Two idlers between the cranks of a twin engine keep its pistons in step. Each meshes on both sides with 24-tooth gears of module 1.5, 9 mm wide, at 36 mm centres, and turns at 7,000 rpm on a fixed 12 mm pin with a 12 × 16 × 12 mm needle cage. Counting from the lower of two thrust washers (26 mm outside, 13.2 mm between them), the mating teeth stand at 2 to 11 mm; the cover's wall is 21.5 mm from the axis, oil fills the bottom of the room, and if one cylinder stops firing take 5 N m through the teeth. 80 a year.

Equal speed and 36 mm centres fix 24 teeth of module 1.5. At 5 N m each mesh carries 278 N, about 61 MPa at the tooth root. The two meshes push the same way, so the needles see 556 N.

The pitch line runs at 13 m/s, which calls for hard, smooth flanks. I use 16MnCr5, turned, hobbed and case-hardened. The bore is then ground to 16 mm and serves as the outer race for the needles, which saves a separate ring and its fit.

The hub is 13 mm long and leaves 0.2 mm of end play between the washers. It stands 2 mm proud of the teeth on each side, which brings them level with their mates. At 24 mm across it lies below the tooth roots, so the hob runs out freely over it.

Each tooth is thinned by 0.06 mm, so the train cannot bind as the housing changes temperature. The tips clear the cover by 2 mm.

The part in CadQuery (millimetres):

```python
"""Idler gear. Its bore is the outer race of its needle cage."""

import math
import cadquery as cq

LEAD = 0.5
GEAR_SEAT = 42
CASE_H = 36
SMALL_END = (16, 22)
MODULE = 1.5
GEAR_TEETH = 24
GEAR_W = 9
BACKLASH = 0.06
IDLER_HUB = (24, 13)
THRUST_WASHER = (12.1, 26, 1)
PLATE_T = 3


def sin(degrees):
    return math.sin(math.radians(degrees))


def cos(degrees):
    return math.cos(math.radians(degrees))


def turned(point, angle):
    return (point[0] * cos(angle) - point[1] * sin(angle), point[0] * sin(angle) + point[1] * cos(angle))


GEAR_R = MODULE * GEAR_TEETH / 2
GEAR_PHASE = 90 / GEAR_TEETH  # the first tooth lies a quarter pitch from the x axis, so that like gears, set alike, mesh along y


def gear_teeth(plane):
    base, root = GEAR_R * cos(20), GEAR_R - 1.25 * MODULE

    def flank(r):
        involute = lambda a: math.tan(a) - a
        return math.degrees((math.pi * MODULE / 2 - BACKLASH) / (2 * GEAR_R) + involute(math.radians(20)) - involute(math.acos(min(1, base / r))))

    def foot(k, way):
        return turned((root, 0), GEAR_PHASE + 360 * k / GEAR_TEETH + way * (flank(base) + MODULE / 2))

    outline = plane.moveTo(*foot(0, -1))
    for k in range(GEAR_TEETH):
        up, down = ([turned((r, 0), GEAR_PHASE + 360 * k / GEAR_TEETH + way * flank(r)) for r in (base, GEAR_R, GEAR_R + MODULE)[::-way]] for way in (-1, 1))
        outline = (
            outline.lineTo(*up[0]).threePointArc(up[1], up[2])
            .lineTo(*down[0]).threePointArc(down[1], down[2])
            .lineTo(*foot(k, 1))
        )
        if k < GEAR_TEETH - 1:
            outline = outline.lineTo(*foot(k + 1, -1))
    return outline.close()


IDLER_Z = CASE_H + PLATE_T + THRUST_WASHER[2]
IDLER_RISE = GEAR_SEAT - IDLER_Z

teeth = gear_teeth(cq.Workplane("XY", origin=(0, 0, IDLER_RISE))).extrude(GEAR_W)
hub = cq.Workplane("XY").circle(IDLER_HUB[0] / 2).extrude(IDLER_HUB[1])
bore = cq.Workplane("XY").circle(SMALL_END[0] / 2).extrude(IDLER_HUB[1])

gear = (
    teeth.union(hub)
    .cut(bore)
    .faces("<Z").edges(cq.selectors.RadiusNthSelector(0)).chamfer(LEAD)
)

result = gear
```
